Below the waist, our reception robot wears a bell-shaped skirt in two halves that meet at its sides. This is the front half. Heights are from the floor, radii from the robot's upright axis.

It continues the base at 166 mm, radius 252 mm, and meets the torso at 830 mm, radius 130 mm. At 810 mm two frame tabs with M4 threads stand 25° ahead of each side. The lower edge hangs on lugs bonded inside.

Two loudspeakers, each 52 mm square, sit side by side at 601 mm, 29 mm either side of the middle. Their bracket's corners reach radius 148 mm up to 660 mm height. A distance sensor in an oval frame, 56 × 28 mm, looks out at 471 mm.

The frame behind it is welded and may be a millimetre out. Guests bump the skirt, and technicians remove it. 600 a year.

A half bell 504 mm wide and over 660 mm tall is too large for an injection mould at this volume. I vacuum-form it in ABS with a 3 mm wall and paint it.

A cone that leans in by 17° rises from the hem and one that leans by 8° reaches the waist, joined by an arc of 1,500 mm radius. This stays about 2 mm clear of the speaker bracket. Near the seams the flanks run straight at 3° of draft, so the shell releases from its plug. It ends 0.3 mm short of the middle plane, half of the seam gap.

The top screws pass through 6.5 mm holes. That gives M4 1.25 mm of play all round for weld and forming errors; large washers cover the holes.

The speakers get 217 holes of 3 mm in rings 7.5 mm apart, 123 mm across in all, which spans both. At least 4.5 mm of plastic stays between holes. The sensor's opening is 56.6 × 28.6 mm, 0.3 mm clear all round.

The part in build123d (millimetres):

```python
"""Skirt front."""

import math
from functools import cache
from build123d import *

def sin(a):
    return math.sin(math.radians(a))


def cos(a):
    return math.cos(math.radians(a))


def tan(a):
    return math.tan(math.radians(a))


def ring(r, angles):
    return [(r * cos(a), r * sin(a)) for a in angles]


SKIN = 3  # wall of the vacuum-formed shells
FORM_DRAFT = 3
SEAM = 0.6  # gap between formed shells
HEM_Z, HEM_R, KNEE_Z, KNEE_R, FLARE_R = 166, 252, 350, 195, 1500
WAIST_Z, WAIST_R = 830, 130
GRILLE_Z, GRILLE_RINGS, GRILLE_PITCH, GRILLE_HOLE = 601, 8, 7.5, 3
SONAR_Z = 471
SONAR_W = 56
SONAR_H = 28
FLOAT = {4: 6.5, 6: 9}  # holes in skirt and torso, under large washers: two of them take up 2.5 each way of weld, bend and shrinkage
HEM_SCREW_Z = 192
HEM_ANGLES = (18, 70, 110, 162)
WAIST_DROP = 20
SKIRT_ANGLES = (25, 155, 205, 335)
ON = (Align.CENTER, Align.CENTER, Align.MIN)
CUT = Mode.SUBTRACT
FRONT = Plane.XZ


def rounds(points, d, z0, z1, mode=Mode.ADD, on=Plane.XY, draft=0):
    """Round bosses or holes, d across at z0, that widen by the draft toward z1."""
    low, high = (d / 2, d / 2 + abs(z1 - z0) * tan(draft))[::1 if z1 > z0 else -1]
    with Locations(*[on.location * Pos(x, y, min(z0, z1)) for x, y in points]):
        Cone(low, high, abs(z1 - z0), align=ON, mode=mode) if draft else Cylinder(low, abs(z1 - z0), align=ON, mode=mode)


def holes(points, d, z0=-50, z1=50, on=Plane.XY):
    rounds(points, d, z0, z1, CUT, on)


def pad(w, h, r, z0, z1, mode=Mode.ADD, on=Plane.XY, draft=0):
    """A rounded rectangle, w x h at z0, that widens by the draft toward z1."""
    faces = []
    for z, grow in ((z0, 0), (z1, abs(z1 - z0) * tan(draft))):
        with BuildSketch(on.offset(z)) as outline:
            RectangleRounded(w + 2 * grow, h + 2 * grow, r + grow) if 2 * r < h else SlotOverall(w + 2 * grow, h + 2 * grow)
        faces.append(outline.sketch.face())
    loft(faces, ruled=True, mode=mode) if draft else extrude(faces[0], z1 - z0, dir=on.z_dir, mode=mode)


def upright(point, normal):
    """A plane on a shell, with its x level and its y up."""
    return Plane(point, Vector(0, 0, 1).cross(Vector(normal)), normal)


LOW_LEAN = math.degrees(math.atan2(HEM_R - KNEE_R, KNEE_Z - HEM_Z))
HIGH_LEAN = math.degrees(math.atan2(KNEE_R - WAIST_R, WAIST_Z - KNEE_Z))
FLARE_AT = Vector(KNEE_R, KNEE_Z) + Vector(*ring(FLARE_R / cos((LOW_LEAN - HIGH_LEAN) / 2), [(LOW_LEAN + HIGH_LEAN) / 2])[0])


def bell_at(z, inset=0):
    """Radius and lean of the skirt at a height."""
    lean = min(max(math.degrees(math.asin((FLARE_AT.Y - z) / (FLARE_R + inset))), HIGH_LEAN), LOW_LEAN)
    return FLARE_AT.X + ((FLARE_AT.Y - z) * sin(lean) - FLARE_R - inset) / cos(lean), lean


def on_skirt(angle, z, inset=0):
    r, lean = bell_at(z, inset)
    return upright((r * cos(angle), r * sin(angle), z), (cos(lean) * cos(angle), cos(lean) * sin(angle), sin(lean)))


@cache
def bell(inset, side=-1, low=HEM_Z - 1, top=WAIST_Z + 1, past=1):
    """Half of the solid skirt, toward y = side. Its flanks run on straight at the forming draft, past the seam."""
    z0, z1 = (FLARE_AT.Y - (FLARE_R + inset) * sin(lean) for lean in (LOW_LEAN, HIGH_LEAN))
    hem, start, middle, end, waist = [(bell_at(z, inset)[0], z) for z in (low, z0, KNEE_Z, z1, top)]
    first = 90 * side - 90 + FORM_DRAFT
    with BuildPart() as part:
        with BuildSketch(Plane.XZ.rotated((0, 0, first))) as section:
            with BuildLine():
                Polyline(end, waist, (0, top), (0, low), hem, start)
                ThreePointArc(start, middle, end)
            make_face()
        revolve(revolution_arc=180 - 2 * FORM_DRAFT)
        for turn, way in ((first, first - 90), (first + 180 - 2 * FORM_DRAFT, first + 270 - 2 * FORM_DRAFT)):
            flank = Solid.extrude(Plane.XZ.rotated((0, 0, turn)) * section.sketch_local.face(), Vector(cos(way), sin(way), 0) * (past + 20))
            add(flank.split(Plane.YZ, Keep.TOP if cos(turn) > 0 else Keep.BOTTOM))
        split(bisect_by=Plane((0, -side * past, 0), z_dir=(0, side, 0)))
    return part.part


HEM_SPOTS = [on_skirt(a, HEM_SCREW_Z) for a in HEM_ANGLES]
SKIRT_SPOTS = [on_skirt(a, WAIST_Z - WAIST_DROP) for a in SKIRT_ANGLES]
GRILLE = [(x, GRILLE_Z + z) for k in range(GRILLE_RINGS + 1) for x, z in ring(k * GRILLE_PITCH, [360 * (i + k % 2 / 2) / max(6 * k, 1) for i in range(max(6 * k, 1))])]


def skirt_half(side):
    add(bell(0, side, HEM_Z + SEAM, WAIST_Z, -SEAM / 2))
    add(bell(SKIN, side), mode=CUT)
    for spot in HEM_SPOTS + SKIRT_SPOTS:
        if spot.origin.Y * side > 0:
            holes([(0, 0)], FLOAT[4], -6, 2, spot)


with BuildPart() as skirt:
    skirt_half(-1)
    pad(SONAR_W + 0.6, SONAR_H + 0.6, SONAR_H, 150, 200, CUT, FRONT.shift_origin((0, 0, SONAR_Z)))
    holes(GRILLE, GRILLE_HOLE, 135, 175, FRONT)

result = skirt.part
```
